- Guides a sliding safety shutter in front of live 690 V contacts, and stops it at both ends of its 19 mm stroke.
- Screen behind the shutter: insulating sheet 3 mm thick, hole 5.2 mm, with an M5 polyamide nut 4.7 mm high at the back.
- Shutter: 3 mm thick, running 0.2 mm in front of the screen, with an upright slot 7.2 mm wide. Two studs stand in each slot.
- Load: two springs pull the shutter shut with about 10 N each. Two studs share these 20 N.
- A live metal cage begins 8 mm from the edge of the stud's hole, behind a moulded wall.
- The breaker's back stops 22 mm in front of the screen. The racking carriage's steel tie bar, 12 mm thick, comes closer: racked in, it stops 6.5 mm in front of the screen and overlaps the heads of the two lowest studs.
- Fitted by hand from the front. Eight per cradle, 24,000 a year.

A steel screw here would carry metal through the screen, 8 mm from a live cage. The stud is therefore all plastic: PA6 with 30% glass, flame-retardant. The load of about 10 N each asks little of it. At 24,000 a year it is injection-moulded complete with thread and screwdriver slot. It lies in the parting, so the thread needs no unscrewing core.

- **Shoulder.** It is 7 mm thick, with 0.2 mm of play in the slot. Its length of 3.3 mm exceeds the shutter's 3 mm, so a tightened stud cannot clamp the shutter.
- **Head.** At 11 mm it overlaps the slot by 1.9 mm on each side. It is 2.5 mm high, so the stud stands only 5.8 mm out of the screen and clears the tie bar by 0.7 mm. The head must not grow higher.
- **Thread.** M5, 9 mm long: it passes 3 mm of screen and 4.7 mm of nut, and stands out 1.3 mm.

CAD program (build123d, mm):

```python
"""Shutter stud. An insulating M5 shoulder screw with a low slotted head; z = 0 is the shoulder's seat."""

import math
from build123d import *

P = Vector
STUD_D = 7
STUD_L = 3.3
STUD_SLOT = (1.2, 1)
SHUTTER_HEAD = (11, 2.5)
STUD_TAIL = 5
SHUTTER_THREAD = 9


def outline(points, r=0):
    """A polygon with its corners rounded by r; a third number on a corner is its own radius."""
    radii = [p[2] if isinstance(p, tuple) and len(p) > 2 else r for p in points]
    corners = [P(*tuple(p)[:2]) for p in points]
    if sum(a.cross(b).Z for a, b in zip(corners, corners[1:] + corners[:1])) < 0:
        corners, radii = corners[::-1], radii[::-1]
    with BuildSketch(mode=Mode.PRIVATE) as sketch:
        Polygon(*corners, align=None)
        for radius in sorted(set(radii) - {0}):
            fillet([v for v in sketch.vertices() if any(k == radius and (P(v) - c).length < 1e-6 for c, k in zip(corners, radii))], radius)
    return sketch.sketch


def windows(points, w, h, r=0):
    with BuildSketch(mode=Mode.PRIVATE) as sketch:
        with Locations(*points):
            RectangleRounded(w, h, r) if r else Rectangle(w, h)
    return sketch.sketch


def pad(plane, sketch, a, b, draft, mode, r=0):
    start, way = plane.offset(a), plane.z_dir * math.copysign(1, b - a)
    if not draft:
        extrude(start * sketch, abs(b - a), dir=way, mode=mode)
        return
    faces = [f if f.normal_at().Z > 0 else -f for f in (sketch if b > a else sketch.mirror(Plane.XZ)).faces()]
    solids = [Solid.extrude_taper(f, (0, 0, abs(b - a)), draft) for f in faces]
    if r:
        solids = [s.fillet(r, s.faces().sort_by(Axis.Z)[-1].edges()) for s in solids]
    add([Plane(start.origin, start.x_dir, way) * s for s in solids], mode=mode)


def cut_z(sketch, a, b, draft=0, r=0):
    pad(Plane.XY, sketch, a, b, draft, Mode.SUBTRACT, r)


def turned(start, *steps, edge=0.3):
    """A shaft along z from start: (diameter, to z) for each step, both ends chamfered."""
    points, z = [], start
    for d, end in steps:
        points += [(d / 2, z), (d / 2, end)]
        z = end
    first, last = points[0][0], points[-1][0]
    points = [(0, start), (first - edge, start), (first, start + edge), *points[1:-1], (last, z - edge), (last - edge, z), (0, z)]
    revolve(Plane.XZ * outline(points), Axis.Z)


(head, height), (width, depth) = SHUTTER_HEAD, STUD_SLOT
top = STUD_L + height
with BuildPart() as part:
    turned(-SHUTTER_THREAD, (STUD_TAIL, 0), (STUD_D, STUD_L), (head, top))
    cut_z(windows([(0, 0)], head + 1, width), top, top - depth)

result = part.part
```
